Disinfectant flows from a hand tap to a nozzle fitting along the outside of a hot fogger barrel, at about 12 L/h and 0.2 bar. The two sockets face each other, with parallel axes 38.7 mm apart and mouths 287 mm apart. The nozzle fitting's socket is 8.1 mm in bore and 4 mm deep, in stainless steel; the tap's is a compression end for 8 mm pipe, 12 mm deep. The fitting's axis lies 54 mm from the barrel's axis. The barrel's guard is 82 mm across, and the collar round the nozzle, which the pipe's end lies over, is 85 mm. The fitting sits on a fixed stud that points straight out from the barrel, and must lift 18.5 mm to clear it. Seen from the nozzle towards the tap, the tap's socket is offset in a direction 40° clockwise from the stud's. The line must come off with a spanner when the nozzle is cleaned. 50 a year.

A hose all the way would be simpler to fit, but it would lie beside a hot guard. Stainless 304 tube stands the heat, and disinfectants without chlorine. Bleach pits it, so it must not be fogged through this line.

The sockets ask for 8 mm outside. A 1 mm wall leaves a 6 mm bore, where 12 L/h moves at only 0.12 m/s, so the pipe hardly resists the flow.

Two opposite bends of about 17.5° take up the 38.7 mm offset. Their 24 mm radius is three tube diameters. The nozzle end first runs straight for about 41 mm, so the pipe enters its socket squarely. The other end runs straight for 21 mm, in line with the tap, to take a hose. At the nozzle end the pipe's surface is 7.5 mm clear of the collar, and 9 mm clear of the guard behind it.

The nozzle fitting is silver soldered on at the bench, in a jig that holds its hole for the stud at 40° to the plane of the bends. The tap end stays a compression joint, which a spanner undoes.

In one piece, though, the line would be trapped. The fitting must lift 18.5 mm off its stud while the other end still stands 12 mm deep in the tap. To spring a whole pipe that far over the 296 mm from tap to stud would stress it to 3 × 193,000 × 4 × 18.5 / 296² = 489 MPa, and 304 yields at about 210 MPa. So the pipe stops 110 mm short of the bottom of the tap's socket. A straight tail of the same tube, 80 mm long, stands in the tap, and the 30 mm between them is bridged with 70 mm of FKM hose, 8 mm in bore, under two clips with hexagon heads. The hose laps pipe and tail by 20 mm each. There the hose is over 35 mm clear of the guard. The tail has 48 mm free between tap and hose, where the compression nut and olive can slide back. With the clips slackened the hose slides back there too, off the pipe, and the fitting lifts off.

The part in CadQuery (millimetres):

```python
"""Upper feed pipe. It starts at the origin, in the nozzle fitting's socket, and runs along +x towards the tap; its offset is along +y.
A hose joins it to a straight tail of the same tube, 80 long, in the tap."""

import math
import cadquery as cq

BODY_FRONT = -120
TAPS = ((82, -44), (77, -90))
TAP_REACH = 72
BARREL = (-5, -37)
NOZZLES = ((488, 12), (508, -10))
NOZZLE_SEAT_ENDS = (19.5, 43.5)
NOZZLE_HEX = (13, 4)
BANJO_D = 18
BANJO_H = 11
BANJO_SOCKET = 4
COPPER_RING = (10, 6.2, 1)
NOZZLE_SHOULDER = NOZZLE_SEAT_ENDS[1] + NOZZLE_HEX[1]
NOZZLE_PIPE_R = NOZZLE_SHOULDER + COPPER_RING[2] + BANJO_H / 2
PIPE_D = 8
PIPE_WALL = 1
PIPE_R = 24
PIPE_STRAIGHT = 45
PIPE_SOCKET = 12
HOSE_GAP = (80, 110)  # from the line's end in the tap: where the tail ends, and where this pipe does; 70 of hose bridges it
HOSE_END = 25  # from the pipe's last corner to its end; the hose laps 20 of it


def polar(r, degrees):
    return r * math.cos(math.radians(degrees)), r * math.sin(math.radians(degrees))


def pipe_ends(line):
    """The line's ends as fitted, in the nozzle fitting (the banjo) and in the tap: x across, y from nozzle to tap, z up."""
    (length, angle), (x, z) = NOZZLES[line], TAPS[line]
    dx, dz = polar(NOZZLE_PIPE_R, angle)
    return cq.Vector(BARREL[0] + dx, BANJO_D / 2 - BANJO_SOCKET + 0.2 - length, BARREL[1] + dz), cq.Vector(x, BODY_FRONT - TAP_REACH + PIPE_SOCKET, z)


def pipe_path(line):
    start, end = pipe_ends(line)
    run, offset = end.y - start.y, math.hypot(end.x - start.x, end.z - start.z)
    stop = run - HOSE_GAP[1]
    corner = stop - HOSE_END
    slope = math.atan2(offset, corner - PIPE_STRAIGHT)
    setback = PIPE_R * math.tan(slope / 2)  # from each corner to the ends of its bend
    dx, dy = polar(setback, math.degrees(slope))
    return (
        cq.Workplane("XY")
        .moveTo(0, 0)
        .lineTo(PIPE_STRAIGHT - setback, 0)
        .tangentArcPoint((PIPE_STRAIGHT + dx, dy), relative=False)
        .lineTo(corner - dx, offset - dy)
        .tangentArcPoint((corner + setback, offset), relative=False)
        .lineTo(stop, offset)
    )


line = 0

pipe = (
    cq.Workplane("YZ")
    .circle(PIPE_D / 2)
    .circle(PIPE_D / 2 - PIPE_WALL)
    .sweep(pipe_path(line))
)

result = pipe
```
